A 2.4 kg battery, 90 mm wide and 65 mm high, lies strapped to a drone's deck. A stop at each end keeps it from sliding. Datum: the deck's top, and the stop's face toward the battery.

- The battery's end is 2.5 mm from that face; a 2 mm foam pad is glued on between them. Its underside is 2 mm above the deck.
- The deck is 2 mm thick. It has two 3.4 mm holes for M3 screws, 20 mm apart and 9 mm behind the face, with nuts below.
- The deck ends 16.5 mm behind the face.
- A rough landing pushes the battery against the stop with twice its weight, 47 N.
- Four per aircraft, 320 a year.

This is a small bracket with one upright face and one foot, which is what stock angle already provides. I saw it from 6061-T6 angle with 2 mm walls and drill it in a jig, so it needs no tooling beyond that.

The foot is 15 mm deep and points away from the battery. That keeps the screws reachable and stays inside the deck's edge. The upright is 20 mm high and flat up to 19.5 mm, so it backs the lowest 17.5 mm of the battery's end. A length of 36 mm leaves 8 mm from each hole's centre to the end.

If all 47 N acts at the top of the flat face, it bends the foot at the screws with 47 × 18.5 = 0.87 N m. Over (36 − 2 × 3.4) × 2²/6 = 19.5 mm³, less 2% for the broken edges, that is 46 MPa, low for this alloy. Both holes are plain 3.4 mm clearance holes, so the piece can be anodised all over without masking.

The lithium battery is lowered between the stops by hand, with 0.5 mm of play at each pad, and if it slips, a square corner or an edge left sharp by the saw can cut its wrap or a finger. So the two top corners are rounded to 2 mm and all outside edges broken by 0.5 mm; a file does both before anodising. The holes are only deburred, which leaves the screw heads their seats.

The part in FreeCAD (millimetres):

```python
"""Pack stop."""

import FreeCAD as App
import Part
from FreeCAD import Vector

CLEAR = {2: 2.4, 2.5: 2.9, 3: 3.4, 4: 4.5, 5: 5.5}
STOP = (15, 20, 2)
STOP_L = 36
STOP_HOLES = [(-10, 9), (10, 9)]
STOP_ROUND, STOP_BREAK = 2, 0.5  # top corners and outside edges, which must not cut the battery or a hand
UP = Vector(0, 0, 1)


def holes(shape, d, spots, way, depth):
    return shape.cut([Part.makeCylinder(d / 2, depth, at, way) for at in spots])


def outline(points, x):
    """A polygon across the x axis."""
    corners = [Vector(x, y, z) for y, z in points]
    return Part.Face(Part.makePolygon([*corners, corners[0]]))


def at_z(spots, z):
    return [Vector(x, y, z) for x, y in spots]


foot, height, wall = STOP
profile = outline([(0, 0), (foot, 0), (foot, wall), (wall, wall), (wall, height), (0, height)], -STOP_L / 2)
stop = profile.extrude(Vector(STOP_L, 0, 0))

top_corners = [
    edge
    for edge in stop.Edges
    if abs(edge.CenterOfMass.y - wall / 2) < 0.01 and abs(edge.CenterOfMass.z - height) < 0.01
]
stop = stop.makeFillet(STOP_ROUND, top_corners)

# break all edges but the inner corner and the seams where the rounds run into the flats
middles = [(edge, edge.CenterOfMass) for edge in stop.Edges]
stop = stop.makeChamfer(
    STOP_BREAK,
    [edge for edge, at in middles if abs(at.y - wall / 2) > 0.01 and abs(at.y - wall) + abs(at.z - wall) > 0.01],
)
stop = holes(stop, CLEAR[3], at_z(STOP_HOLES, 0), UP, wall)

result = stop
Part.show(result)
```
